Design a wheel for a children's and teenagers' skate that runs on paving and hall floors. Zero is the inboard face of the inner bearing, and distances count outward along the axle.

Two 608 bearings, 22 mm outside and 7 mm wide, sit at 0 to 7 and 15 to 22 mm. An 8 mm spacer separates their inner rings, so the wheel must hold the outer rings at the same distance and be located both ways by them. The truck's lug ends at -8 mm and must not be touched. Outboard come a 1 mm washer and an M8 nut, 13 mm across flats, which is turned with a socket.

Keep the diameter under 65 mm so that the shoe stays low. In a hard turn one wheel may take 960 N for a moment. It should grip, roll quietly and need no separate hub. A skate has four: 800,000 a year.

Grip and quiet running call for a soft, tough material, and 800,000 a year for a short moulding cycle. I injection mould the whole wheel in TPU of 90 Shore A, 58 mm across and 32 mm wide.

The bearing seats are 21.5 mm, so the soft hub stretches by about 2% and grips the rings. Between them an 8 mm land with a 19 mm bore forms the shoulder that locates both bearings, at the same spacing as the spacer.

A solid wheel would be thick between hub and tread, and would cool slowly and sink. Twelve pockets from the inner face, 24 to 26.5 mm deep, leave walls of about 4 to 7 mm, with ribs from 2 mm thick at the mouth to carry the load across.

The outer face is dished 8 mm deep and 40 mm wide, which gives a socket room round the nut. The tread falls away by 1 degree both ways from its crown, where the mould parts.

The part in CadQuery (millimetres):

```python
"""Wheel. The inner face lies on z = 0 and z points outward; the brief's zero, the inboard face of the inner bearing, is at z = 2."""

from math import radians, tan
import cadquery as cq

CARRIER_T = 2
CARRIER_R = 1.6
CHEEK_HALF = 12.5
WHEEL_D, WHEEL_W, DISH_D, DISH_DEEP, SHOULDER = 58, 32, 40, 8, 2.5
BEARING_D = 22
BEARING_W = 7
SEAT_GRIP = 0.5
SPACER_L = 8
POCKETS, POCKET_R, POCKET_DEEP, RIB_T = 12, (16, 24), (24, 26.5), 2
LUG_Y = CHEEK_HALF + CARRIER_R + CARRIER_T
BEARING_Y = (LUG_Y + SPACER_L, LUG_Y + 2 * SPACER_L + BEARING_W)
WHEEL_Y = BEARING_Y[1] + BEARING_W + DISH_DEEP - WHEEL_W


def outline(*corners):
    """A flat face through corners (x, y) or (x, y, radius)."""
    points = [c[:2] for c in corners]
    face = cq.Sketch().polygon(points + points[:1])
    for x, y, *radius in corners:
        if radius:
            face = face.reset().vertices(cq.selectors.NearestToPointSelector((x, y, 0))).fillet(radius[0])
    return face.reset()


r, seat, land = WHEEL_D / 2, (BEARING_D - SEAT_GRIP) / 2, BEARING_D / 2 - 1.5
z0, z1 = (y - WHEEL_Y for y in BEARING_Y)
edge = r - WHEEL_W / 2 * tan(radians(1))  # the tread has draft both ways from its crown
body = (
    cq.Workplane("XZ")
    .placeSketch(outline((seat, z0), (seat + z0, 0), (r - 4, 0, 3), (edge, 1, 2), (r, WHEEL_W / 2), (edge, WHEEL_W - SHOULDER, 2), (DISH_D / 2, WHEEL_W, 1.5),
                         (seat + 0.6, z1 + BEARING_W), (seat, z1 + BEARING_W), (seat, z1), (land, z1), (land + 0.1, z0 + BEARING_W), (seat, z0 + BEARING_W)))
    .revolve(360, (0, 0, 0), (0, 1, 0))
)

# pockets between ribs even out the walls
pockets = (
    cq.Workplane("XZ")
    .placeSketch(outline((POCKET_R[0], 0), (POCKET_R[1], 0), (POCKET_R[1] - 0.5, POCKET_DEEP[1], 1.5), (POCKET_R[0] + 0.5, POCKET_DEEP[0], 1.5)))
    .revolve(360, (0, 0, 0), (0, 1, 0))
)
rib = (
    cq.Workplane("XZ")
    .polyline([(-RIB_T / 2, 0), (RIB_T / 2, 0), (RIB_T / 2 + 0.5, WHEEL_W), (-RIB_T / 2 - 0.5, WHEEL_W)])
    .close()
    .extrude(r, both=True)
)
for i in range(POCKETS // 2):
    pockets = pockets.cut(rib.rotate((0, 0, 0), (0, 0, 1), i * 360 / POCKETS))

result = body.cut(pockets)
```
